This part guides one sliding bumper stem through a rover's end wall. Depths count inward from the wall's outer face.

- Wall: 5 mm thick, bore 25 mm with a 1 mm lead-in, M4 threads 19 mm above and below the axis.
- Stem: 15.8 mm across down to 47 deep, 11.5 mm down to 66.4 deep, then an 8 mm tail. At rest a 12 mm washer on the tail stops at 112 deep. It moves 20 mm inward. Its O-ring sits 3 to 5 mm outside the wall.
- Behind the stem's shoulder: a 15 mm spring, a 15 mm washer and a 14 mm buffer, 59 mm long together.
- A sensor, 8 mm across, looks at the stem from one side at 26 deep. Its clamp ring has a 25 mm bore.
- A cover leaves 16 mm free to one side of the axis, over a height of 51 mm.

Worst load, with a full deck: 1,300 N, 46 mm off the stem's axis. The hull is IP67, the stem greased. 240 a year.

The off-centre push is a couple of 1,300 × 0.046 = 60 N m, so the stem wants guides far apart. One turned piece, 122 mm long, guides it at the mouth and again on the tail. Over about 120 mm the couple becomes 500 N at each end, or 10.4 MPa on the 6 mm long tail guide.

It is 6061-T6, left bare, since the stem slides in grease. The 16 mm front bore runs to 68 deep, 1 mm past the fully pushed stem. Behind it a 15.5 mm bore holds the spring's end and the buffer, which rests on the bore's floor at 106 deep.

The nose stands out 10 mm, so that it covers the stem's O-ring. Another groove lies inside the wall's bore, past the lead-in, and squeezes a 2 mm cord to 1.55 mm. The 5 mm flange is 48 mm high and milled to 29 mm wide for the cover's opening. An 8.2 mm side hole lets the sensor in.

The model, in build123d:

```python
"""Bumper bush. z = 0 is the wall's outer face, and z points outward, so depths are negative."""

from functools import cache
from build123d import *

STEM_D = 16
STEM_IN = 47
BUMPER_TRAVEL, BUFFER_GIVE = 13, 7  # on the springs alone, then into the buffers
TAIL_D, STEM_PLAY = 8, 0.2  # the stem runs in grease at both ends of its bush, 120 apart
BUSH_HOLE = 25
BUSH_FLANGE = 5
BUSH_EARS = 38
BUSH_D, BUSH_L, BUSH_END = BUSH_HOLE - 0.1, 112, 6
SENSOR_Z = -26
SENSOR_HOLE = 8.2
SPRING_D = 15
BUFFER_Z = BUSH_END - BUSH_L
CLEAR = {2: 2.2, 3: 3.4, 4: 4.5, 5: 5.5, 6: 6.6}
DOWN = (Align.CENTER, Align.CENTER, Align.MAX)


def outline(corners, plane=Plane.XY):
    """A closed sketch through corners (x, y); a third number rounds the corner, or chamfers it if it is negative."""
    if sum(a[0] * b[1] - b[0] * a[1] for a, b in zip(corners, [*corners[1:], corners[0]])) < 0:
        corners = corners[::-1]
    with BuildSketch(plane) as shape:
        Polygon(*[c[:2] for c in corners], align=None)
        for x, y, size in (c for c in corners if len(c) > 2):
            corner = shape.vertices().sort_by_distance((x, y))[0]
            fillet(corner, size) if size > 0 else chamfer(corner, -size)
    return shape.sketch


def section(corners):
    """Half the section of a round piece, from corners (diameter, z)."""
    return outline([(d / 2, *rest) for d, *rest in corners], Plane.XZ)


def ring(inside, outside, z0, z1):
    return section([(inside, z0), (outside, z0), (outside, z1), (inside, z1)])


def on(points, z, flip=False):
    return [Location((x, y, z), (180 * flip, 0, 0)) for x, y in points]


def spoke(r, z, angle):
    """A place on a barrel, with its z pointing outward."""
    return Rot(0, 0, angle) * Location((r, 0, z), (0, 90, 0))


def holes(places, d, depth):
    with Locations(*places):
        Cylinder(d / 2, depth, align=DOWN, mode=Mode.SUBTRACT)


def cross_holes(places, d, depth):
    """Holes that start on a round face."""
    holes([p * Pos(0, 0, 0.2) for p in places], d, depth + 0.2)


BUSH_SCREWS = [(0, s * BUSH_EARS / 2) for s in (-1, 1)]
FULL_STROKE = BUMPER_TRAVEL + BUFFER_GIVE
BUSH_RING_GROOVE = (21.9, -4.5, -1.7)
BUSH_TIP, BUSH_WIDE, SPRING_ROOM, GUIDE_END = BUSH_EARS + 10, 29, SPRING_D + 0.5, -STEM_IN - FULL_STROKE - 1
BUSH_SECTION = [(TAIL_D + STEM_PLAY, -BUSH_L), (BUSH_D, -BUSH_L, -1), (BUSH_D, 0), (BUSH_TIP, 0), (BUSH_TIP, BUSH_FLANGE), (24, BUSH_FLANGE), (24, 10, -1), (STEM_D, 10, -0.6),
                (STEM_D, GUIDE_END), (SPRING_ROOM, GUIDE_END), (SPRING_ROOM, BUFFER_Z), (TAIL_D + STEM_PLAY, BUFFER_Z)]


@cache
def make_bumper_bush():
    with BuildPart() as bush:
        revolve(section(BUSH_SECTION), Axis.Z)
        Box(BUSH_WIDE, 2 * BUSH_TIP, 3 * BUSH_L, mode=Mode.INTERSECT)
        holes(on(BUSH_SCREWS, BUSH_FLANGE), CLEAR[4], BUSH_FLANGE)
        revolve(ring(BUSH_RING_GROOVE[0], BUSH_D + 1, *BUSH_RING_GROOVE[1:]), Axis.Z, mode=Mode.SUBTRACT)
        cross_holes([spoke(BUSH_D / 2, SENSOR_Z, 0)], SENSOR_HOLE, BUSH_D / 2)
    return bush.part


result = make_bumper_bush()
```
